Please design the vessel of a family pressure cooker, 100,000 a year. It must hold 3.5 L when two thirds full, stand on a 180 mm gas or radiant plate, and take a 195 mm basket from above. Steam reaches 103 kPa and 121 °C.

Heights are from the hob, angles from the main handle.

- Gasket: presses on a flat ring at 182.5 mm, from 110.5 mm radius outward.
- Lid: lifts with 4.35 kN. Six inward lugs, 34° wide overall with tips at 115.3 mm radius, drop past your rim, turn 30° and pull up under it, centred at 0°, 60° and so on. Their height will follow your rim's underside. The skirt's inside radius is 120 mm.
- Handle brackets: at 0° and 180°, curved to 106 mm outside radius. Each takes two 5 mm rivets, 156 mm up and 6.5° either side of centre, and may bring 10 N·m of bending.

The floor sets the sheet. As a clamped plate at 103 kPa, 2.5 mm would see about 132 MPa, close to the 145 MPa yield of aluminium 3003-H14. At 3.25 mm it sees 77 MPa. It still bulges about 0.8 mm, so the floor is dished inward by 1.1 mm and the pan keeps standing on its outer ring.

With a 205.5 mm bore it holds 5.9 L to the brim, against the 5.25 L needed.

The pan is drawn in three stages without annealing, which would soften the floor. That asks for one thickness throughout and a generous heel, 14 mm outside. Lugs are trimmed and rivet holes pierced afterwards.

The rim turns outward into a flange of 114 mm radius, which clears the lid's lug tips by 1.3 mm. Six lugs, 24° wide, reach 119 mm and overlap the lid's by 3.7 mm. The 36° gaps let the 34° lugs drop through. The flange is flat from 109 mm radius, so the gasket's inner edge bears on flat metal.

CAD program (CadQuery, mm):

```python
"""Pan."""

import math

import cadquery as cq

PAN_R, PAN_H, PAN_HEEL = 106, 182.5, 14
PAN_T, RIM_BEND = 3.25, 3.25
PAN_CAMBER, CAMBER_R = 1.1, 3300  # the floor is dished inward by more than pressure bulges it
FLANGE_R, PAN_LUG_R, PAN_LUG_ARC = 114, 119, 24
LUGS = 6
TWIST = 180 / LUGS
BRACKET_Z = 153
BRACKET_FLOOR = 2.7
RIVET_GRIP = 6
RIVET_HOLE = 5.1
RIVET_ANGLE = 6.5
RIVET_Z = 3


def pan_form(inset):
    """All that lies inside and above the pan's sheet, inset from its outer face."""
    r, rim, reach = PAN_R - inset, PAN_H - PAN_T + inset, PAN_LUG_R + 10
    heel, bend = PAN_HEEL - inset, RIM_BEND + inset
    camber = cq.Workplane(origin=(0, 0, PAN_CAMBER - CAMBER_R)).sphere(CAMBER_R + inset)
    return (
        cq.Workplane("XZ")
        .moveTo(0, inset)
        .lineTo(r - heel, inset)
        .tangentArcPoint((r, inset + heel), relative=False)
        .lineTo(r, rim - bend)
        .tangentArcPoint((r + bend, rim), relative=False)
        .lineTo(reach, rim)
        .lineTo(reach, PAN_H + 10)
        .lineTo(0, PAN_H + 10)
        .close()
        .revolve(360, (0, 0), (0, 1))
        .cut(camber)
    )


def polar(r, angle):
    """The point at radius r and an angle in degrees."""
    return r * math.cos(math.radians(angle)), r * math.sin(math.radians(angle))


# The rim's outline: a round flange with lugs
half = PAN_LUG_ARC / 2
rim = cq.Workplane("XY").moveTo(*polar(FLANGE_R, -half))
for i in range(LUGS):
    a = 2 * TWIST * i
    rim = (
        rim.lineTo(*polar(PAN_LUG_R, a - half))
        .threePointArc(polar(PAN_LUG_R, a), polar(PAN_LUG_R, a + half))
        .lineTo(*polar(FLANGE_R, a + half))
        .threePointArc(polar(FLANGE_R, a + TWIST), polar(FLANGE_R, a + 2 * TWIST - half))
    )
rim = rim.close().extrude(PAN_H).edges("|Z").fillet(2)

pan = pan_form(0).cut(pan_form(PAN_T)).intersect(rim)

# Rivet holes for the two brackets
rivet = (
    cq.Workplane("YZ", origin=(PAN_R + BRACKET_FLOOR, 0, BRACKET_Z + RIVET_Z))
    .circle(RIVET_HOLE / 2)
    .extrude(1.5 * RIVET_GRIP, both=True)
)
for a in (0, 180):
    for s in (-1, 1):
        pan = pan.cut(rivet.rotate((0, 0, 0), (0, 0, 1), a + s * RIVET_ANGLE))

result = pan
```
